Upper housing and mount of a small servo, 100,000 a year. Datum: centre of its base, z up, x toward the lead.

- Tray: top z 26.6; opening 41 x 20.5 mm; four rubber mounts, 4.5 mm necks, on 49.6 x 10 mm, slid in endwise.
- Middle case: seam z 23.4; locating lip 37.9 x 17.9 mm outside, 1 mm high.
- Four 2 mm thread-cutting screws from below: x ±17.7, y ±7.7, tips z 28.4.
- Ball bearing 10 x 3 mm: x 10.2, underside z 34.25, 170 N sideways.
- Gear pins, 1.5 mm: x -1, tip z 35.4, hub top 32.8, wheel 14.9 mm across, z 30.6 to 34; x -10, tip z 35.2, hub top 34, wheel 15 mm across, z 23.6 to 25.3.
- Output wheel, 17.2 mm across, at x 10.2, z 25.75 to 30.15. Its lug, 2.6 mm wide, 6.8 mm radius, top z 33.6, neutral at +x, must stop at ±100 degrees, 0.62 N m.
- Horn underside: z 38.6.
- Label, 10.4 x 15.8 x 0.2 mm (x by y by z), glued into the top: centre x -7.7, underside z 36.
- Vibration, damp, oil.

The bearing's load should reach the tray directly, so flanges and bearing seat belong in one piece. I injection mould it in 30% glass-filled nylon, parted at the flanges' underside, with 1 mm walls and 0.6 degrees of draft.

The flanges are 2.4 mm thick, with a low rib along the middle. Their 4.5 mm slots open endwise through 2.5 mm throats, which let the rubber mounts in and then hold them.

The bearing seat is 9.98 mm, a light press. One core forms it and the pin seats, which keeps their spacing true. The pin seats are 1.5 mm with 0.3 mm lead-ins, so the case finds both pins as it goes on. They leave 0.2 mm over the pins' tips, so the closed case never clamps them.

The output wheel nearly touches the end wall, so a 17.8 mm round relief thins that wall to about 0.9 mm. Two 2.6 mm posts hang from the roof as stops. The screw pilots are 1.75 mm and cored deep to avoid sink marks.

CAD program (FreeCAD, mm):

```python
"""Top case."""

import math

import FreeCAD as App
import Part
from FreeCAD import Vector

CASE_L, CASE_W, CASE_H = 40, 20, 38.1
CORNER_R = 1.3
WALL = 1
DRAFT = 0.6
UPPER_SEAM = 23.4
LEAD_IN = 0.3
SCREW_X, SCREW_Y = 17.7, 7.7
SCREW_HOLE_D = 2.2
SCREW_PILOT_D = 1.75
TOP_POST_R = 1.8
SCREW_SPOTS = [(sx * SCREW_X, sy * SCREW_Y) for sx in (-1, 1) for sy in (-1, 1)]
STAGE_1 = (0.3, 9, 51, 0.4, 0.9, 20)
STAGE_2 = (0.3, 11, 49, 0.45, 1.7, 20)
STAGE_3 = (0.4, 9, 36, 0.35, 3.4, 20)
STAGE_4 = (0.7, 9, 23, 0.2, 4.4, 25)
FACE_1, FACE_2, FACE_3, FACE_4 = STAGE_1[4], STAGE_2[4], STAGE_3[4], STAGE_4[4]
OUTPUT_X = 10.2
LONG_PIN_X = OUTPUT_X - STAGE_4[0] * (STAGE_4[1] + STAGE_4[2]) / 2
MOTOR_X = LONG_PIN_X - STAGE_1[0] * (STAGE_1[1] + STAGE_1[2]) / 2
DECK = 22
THRUST_PLAY = 0.1
CASE_GAP, GEAR_GAP = 0.25, 0.45  # from a wheel's face to the case, and to the next wheel, which floats too
FLOAT = 0.2  # along the output and over the pins, so that the closed case never clamps them
WHEEL_1_Z = DECK + CASE_GAP
WHEEL_2_Z = WHEEL_1_Z + FACE_1 + GEAR_GAP
WHEEL_4_Z = WHEEL_2_Z + FACE_2 + GEAR_GAP
WHEEL_4_TOP = WHEEL_4_Z + FACE_4
WHEEL_3_Z = WHEEL_4_TOP + GEAR_GAP
GEAR_TOP = WHEEL_3_Z + FACE_3
PIN_D = 1.5
PIN_TOP_SEAT_D = PIN_D
LONG_PIN_Z, LONG_PIN_L = 20.5, 14.9
SHORT_PIN_Z, SHORT_PIN_L = 25.7, 9.5
PIN_BOSS_D, PIN_BOSS_TIP_D = 3.6, 2.6
HUB_3_TOP = 32.8
TRAVEL = 100  # degrees each way from neutral to the stops
FLANGE_Z, FLANGE_T, FLANGE_L, FLANGE_W, FLANGE_R = 26.6, 2.4, 54.5, 18, 1
SLOT_PITCH_X, SLOT_PITCH_Y, SLOT_D, SLOT_THROAT = 49.6, 10, 4.5, 2.5
RIB_W, RIB_H, RIB_SPAN, ROOT_BLEND = 1.8, 1.2, 49.4, 0.5
SHOULDER_Z, SHOULDER_LOW_Z, SLOPE_X = 36, 31.7, -1.5
PLATEAU_Z, PLATEAU_X, PLATEAU_W = 36.4, 0.1, 17.7
BEVEL_X, BEVEL_Z, PLATEAU_END_X, PLATEAU_BEVEL = 15.7, 33.7, 17.3, 50
EDGE_R, SMALL_R = 0.5, 0.2
HOOD_X, HOOD_W, HOOD_R, HOOD_LEAN, HOOD_DRAFT = -14.1, 17.4, 0.8, 28, 2
PAD_R, NOTCH_R, PAD_X = 2, 3.1, -1
LABEL_X, LABEL_L, LABEL_W, LABEL_DEPTH = -7.7, 10.6, 16, 0.4
BOSS_FOOT_D, BOSS_TOP_D, BOSS_STEP_D, BOSS_STEP_H = 13.8, 11.2, 9.6, 0.2
SHAFT_HOLE_D = 6.3
ROOF_Z = 35.1
WHEEL_ROOM_D = 17.8  # relieves the end wall beside the output wheel
STOP_T, STOP_IN, STOP_OUT = 2.6, 5.2, 10.1
PILOT_TOP_LOW, PILOT_TOP_HIGH = 30.8, 33  # the screw posts are cored deep, against sinks
BEARING_D = 10
BEARING_W = 3
BEARING_OUTER_BORE = 8.8
BEARING_SEAT_D = BEARING_D - 0.02
BEARING_Z = GEAR_TOP + CASE_GAP
LUG_W = 2.6
UP = Vector(0, 0, 1)


def lean(height, angle=DRAFT):
    """How far a drafted wall moves over that height."""
    return height * math.tan(math.radians(angle))


def closed_wire(arcs):
    """The arcs in turn, joined by straight lines."""
    edges = []
    for arc, following in zip(arcs, arcs[1:] + arcs[:1]):
        edges += [arc, Part.makeLine(arc.valueAt(arc.LastParameter), following.valueAt(following.FirstParameter))]
    return Part.Wire(edges)


def rectangle(z, length, width, r=0, x=0, y=0):
    """A level rectangle about (x, y), with rounded corners if r is given."""
    corners = [Vector(x + sx * (length / 2 - r), y + sy * (width / 2 - r), z)
               for sx, sy in ((1, 1), (-1, 1), (-1, -1), (1, -1))]
    if not r:
        return Part.makePolygon(corners + corners[:1])
    return closed_wire([Part.makeCircle(r, c, UP, 90 * i, 90 * i + 90) for i, c in enumerate(corners)])


def slot(z, length, width, x=0):
    """A level slot along x, with its overall length."""
    r = width / 2
    reach = length / 2 - r
    return closed_wire([Part.makeCircle(r, Vector(x + reach, 0, z), UP, -90, 90),
                        Part.makeCircle(r, Vector(x - reach, 0, z), UP, 90, 270)])


def drafted(z, height, length, width, r=0, x=0, y=0, angle=DRAFT):
    """A level rectangle extruded up (down, if height is negative), narrowing as it goes."""
    d = lean(abs(height), angle)
    return Part.makeLoft([rectangle(z, length, width, r, x, y),
                          rectangle(z + height, length - 2 * d, width - 2 * d, r - d if r else 0, x, y)], True, True)


def drafted_disc(z, d, height, x=0, y=0, angle=DRAFT, seam=0):
    """A disc extruded likewise, with its seam turned to that angle."""
    low, high = d / 2, d / 2 - lean(abs(height), angle)
    if height < 0:
        low, high = high, low
        z += height
    cone = Part.makeCone(low, high, abs(height), Vector(x, y, z))
    cone.rotate(Vector(x, y, z), UP, seam)
    return cone


def under_roof(inset):
    """The top case from the side: the sloping shoulder, the flat and the bevel at the lead end."""
    end = CASE_L / 2 + 1
    slope = (SHOULDER_Z - SHOULDER_LOW_Z) / (SLOPE_X + CASE_L / 2)
    bevel = (SHOULDER_Z - BEVEL_Z) / (CASE_L / 2 - BEVEL_X)
    top = ROOF_Z if inset else SHOULDER_Z
    slope_z, bevel_z = SHOULDER_Z - inset * math.hypot(1, slope), SHOULDER_Z - inset * math.hypot(1, bevel)
    points = [(-end, 0), (end, 0), (end, bevel_z - bevel * (end - BEVEL_X)), (BEVEL_X + (bevel_z - top) / bevel, top),
              (SLOPE_X + (top - slope_z) / slope, top), (-end, slope_z - slope * (SLOPE_X + end))]
    profile = Part.makePolygon([Vector(x, -CASE_W, z) for x, z in points + points[:1]])
    return Part.Face(profile).extrude(Vector(0, 2 * CASE_W, 0))


def hood_section(z, inset=0):
    """The wedge under the label, at height z."""
    drop = PLATEAU_Z - z
    front = HOOD_X - lean(drop, HOOD_LEAN) + inset / math.cos(math.radians(HOOD_LEAN))
    back = SLOPE_X + lean(drop, HOOD_DRAFT) + inset
    return rectangle(z, back - front, HOOD_W + 2 * (lean(drop, HOOD_DRAFT) - inset), HOOD_R, (front + back) / 2)


def top_room(inset=WALL):
    """The hollow of the top case, before its posts and bosses."""
    room = drafted(UPPER_SEAM, PLATEAU_Z - UPPER_SEAM, CASE_L - 2 * inset, CASE_W - 2 * inset, max(CORNER_R - inset, 0.6))
    room = room.common(under_roof(inset))
    hood_room = Part.makeLoft([hood_section(SHOULDER_LOW_Z - 1, inset), hood_section(ROOF_Z, inset)], True, True)
    return room.fuse(hood_room).removeSplitter()


# Shell, parted at the flanges' underside
case = drafted(FLANGE_Z, PLATEAU_Z - FLANGE_Z, CASE_L, CASE_W, CORNER_R)
case = case.common(under_roof(0)).removeSplitter()
case = case.makeFillet(EDGE_R, [e for e in case.Edges if e.BoundBox.ZMin > FLANGE_Z + 1 and e.BoundBox.YLength < CASE_W - 1
                                and (abs(e.CenterOfMass.y) > 1 or abs(e.CenterOfMass.x) > CASE_L / 2 - 1)])
case = case.fuse(drafted(FLANGE_Z, UPPER_SEAM - FLANGE_Z, CASE_L, CASE_W, CORNER_R)).removeSplitter()

# Plateau, which runs on over the shoulder's bevel to a steeper one, and output boss
plateau = Part.Face(rectangle(BEVEL_Z, CASE_L / 2, PLATEAU_W, HOOD_R, PLATEAU_X + CASE_L / 4))
plateau = plateau.extrude(Vector(0, 0, PLATEAU_Z - BEVEL_Z))
notch = Part.makeCylinder(NOTCH_R, PLATEAU_Z - BEVEL_Z + 2, Vector(PAD_X, 0, BEVEL_Z - 1))
notch.rotate(Vector(PAD_X, 0, 0), UP, 180)
plateau = plateau.cut(notch).removeSplitter()
plateau = plateau.makeFillet(SMALL_R, [e for e in plateau.Edges if abs(e.CenterOfMass.z - PLATEAU_Z) < 0.01])
bevel_points = [Vector(PLATEAU_END_X + x, -CASE_W, PLATEAU_Z - lean(drop, PLATEAU_BEVEL))
                for x, drop in ((-1, -1), (4, 4), (4, -1), (-1, -1))]
plateau = plateau.cut(Part.Face(Part.makePolygon(bevel_points)).extrude(Vector(0, 2 * CASE_W, 0)))
case = case.fuse(plateau).removeSplitter()
boss_foot = Vector(OUTPUT_X, 0, PLATEAU_Z)
case = case.fuse(Part.makeCone(BOSS_FOOT_D / 2, BOSS_TOP_D / 2, CASE_H - BOSS_STEP_H - PLATEAU_Z, boss_foot))
case = case.fuse(Part.makeCylinder(BOSS_STEP_D / 2, CASE_H - PLATEAU_Z, boss_foot)).removeSplitter()

# Hood with the label's recess, and the pad over the long pin
hood = Part.makeLoft([hood_section(SHOULDER_LOW_Z), hood_section(PLATEAU_Z)], True, True)
pad = Part.Face(slot(SHOULDER_Z - WALL, 3 * PAD_R, 2 * PAD_R, PAD_X - PAD_R / 2))
hood = hood.fuse(pad.extrude(Vector(0, 0, PLATEAU_Z - SHOULDER_Z + WALL))).removeSplitter()
hood = hood.makeFillet(SMALL_R, [e for e in hood.Edges if abs(e.CenterOfMass.z - PLATEAU_Z) < 0.01])
case = case.fuse(hood).removeSplitter()
case = case.cut(Part.makeBox(LABEL_L, LABEL_W, LABEL_DEPTH,
                             Vector(LABEL_X - LABEL_L / 2, -LABEL_W / 2, PLATEAU_Z - LABEL_DEPTH)))

# Flanges with their open slots and ribs
flange = drafted(FLANGE_Z, FLANGE_T, FLANGE_L, FLANGE_W, FLANGE_R)
for y in (-SLOT_PITCH_Y / 2, SLOT_PITCH_Y / 2):
    for cutter in (drafted_disc(FLANGE_Z, SLOT_D, FLANGE_T, SLOT_PITCH_X / 2, y, -DRAFT),
                   drafted(FLANGE_Z, FLANGE_T, SLOT_D, SLOT_THROAT, x=FLANGE_L / 2, y=y, angle=-DRAFT)):
        flange = flange.cut(cutter)
        cutter.rotate(Vector(0, 0, 0), UP, 180)
        flange = flange.cut(cutter)
case = case.fuse(flange).removeSplitter()
case = case.makeFillet(ROOT_BLEND, [e for e in case.Edges if abs(e.CenterOfMass.z - FLANGE_Z - FLANGE_T) < 0.01
                                    and e.BoundBox.XLength < 0.01 and e.BoundBox.YLength > CASE_W / 2
                                    and abs(e.CenterOfMass.x) < CASE_L / 2])
rib_lean = lean(RIB_H, HOOD_DRAFT)
rib = Part.makeLoft([slot(FLANGE_Z + FLANGE_T, RIB_SPAN, RIB_W),
                     slot(FLANGE_Z + FLANGE_T + RIB_H, RIB_SPAN - 2 * rib_lean, RIB_W - 2 * rib_lean)], True, True)
case = case.fuse(rib).removeSplitter()
case = case.makeFillet(SMALL_R, [e for e in case.Edges if abs(e.CenterOfMass.z - FLANGE_Z - FLANGE_T - RIB_H) < 0.01
                                 and abs(e.CenterOfMass.x) > CASE_L / 2 + 1])

# Hollow, with screw posts, pin bosses, bearing boss and stops
room = top_room()
for sx in (-1, 1):
    for sy in (-1, 1):
        room = room.cut(drafted(UPPER_SEAM, PLATEAU_Z - UPPER_SEAM, CASE_L - 2 * (SCREW_X - TOP_POST_R),
                                CASE_W - 2 * (SCREW_Y - TOP_POST_R), TOP_POST_R, sx * CASE_L / 2, sy * CASE_W / 2, -DRAFT))
case = case.cut(room)
case = case.cut(drafted_disc(UPPER_SEAM, WHEEL_ROOM_D, WHEEL_4_TOP + CASE_GAP - UPPER_SEAM, OUTPUT_X, seam=180))
case = case.removeSplitter()
case = case.fuse(drafted_disc(ROOF_Z, PIN_BOSS_D, HUB_3_TOP + THRUST_PLAY - ROOF_Z, LONG_PIN_X))
case = case.fuse(drafted_disc(GEAR_TOP + THRUST_PLAY, PIN_BOSS_TIP_D, ROOF_Z - GEAR_TOP - THRUST_PLAY, MOTOR_X, angle=-45))
# The bearing boss has its seam inside a stop
bosses = drafted_disc(ROOF_Z, BEARING_D + 2 * WALL, BEARING_Z - ROOF_Z, OUTPUT_X, seam=TRAVEL + 20)
for side in (-1, 1):
    stop = drafted(ROOF_Z, WHEEL_3_Z - ROOF_Z, STOP_OUT - STOP_IN, STOP_T, x=(STOP_IN + STOP_OUT) / 2,
                   y=side * ((LUG_W + STOP_T) / 2 - lean(ROOF_Z - WHEEL_4_TOP)))
    stop.Placement = App.Placement(Vector(OUTPUT_X, 0, 0), App.Rotation(UP, side * TRAVEL))
    bosses = bosses.fuse(stop)
case = case.fuse(bosses).removeSplitter()

# Seats and holes
bearing_foot = Vector(OUTPUT_X, 0, BEARING_Z)
holes = [
    Part.makeCylinder(BEARING_SEAT_D / 2, BEARING_W, bearing_foot),
    Part.makeCone(BEARING_SEAT_D / 2 + LEAD_IN, BEARING_SEAT_D / 2, LEAD_IN, bearing_foot),
    Part.makeCylinder(BEARING_OUTER_BORE / 2 - 0.1, BEARING_W + 0.1, bearing_foot),
    Part.makeCylinder(SHAFT_HOLE_D / 2, CASE_H, bearing_foot),
]
for x, hub_top, pin_top in ((LONG_PIN_X, HUB_3_TOP, LONG_PIN_Z + LONG_PIN_L), (MOTOR_X, GEAR_TOP, SHORT_PIN_Z + SHORT_PIN_L)):
    foot = Vector(x, 0, hub_top + THRUST_PLAY)
    holes.append(Part.makeCylinder(PIN_TOP_SEAT_D / 2, pin_top + FLOAT - hub_top - THRUST_PLAY, foot))
    holes.append(Part.makeCone(PIN_TOP_SEAT_D / 2 + LEAD_IN, PIN_TOP_SEAT_D / 2, LEAD_IN, foot))
for x, y in SCREW_SPOTS:
    holes.append(drafted_disc(UPPER_SEAM, SCREW_PILOT_D, (PILOT_TOP_HIGH if x > 0 else PILOT_TOP_LOW) - UPPER_SEAM, x, y))
    holes.append(Part.makeCone(SCREW_HOLE_D / 2, SCREW_PILOT_D / 2 - 0.05, LEAD_IN, Vector(x, y, UPPER_SEAM)))
for hole in holes:
    case = case.cut(hole)

result = case.removeSplitter()
Part.show(result)
```
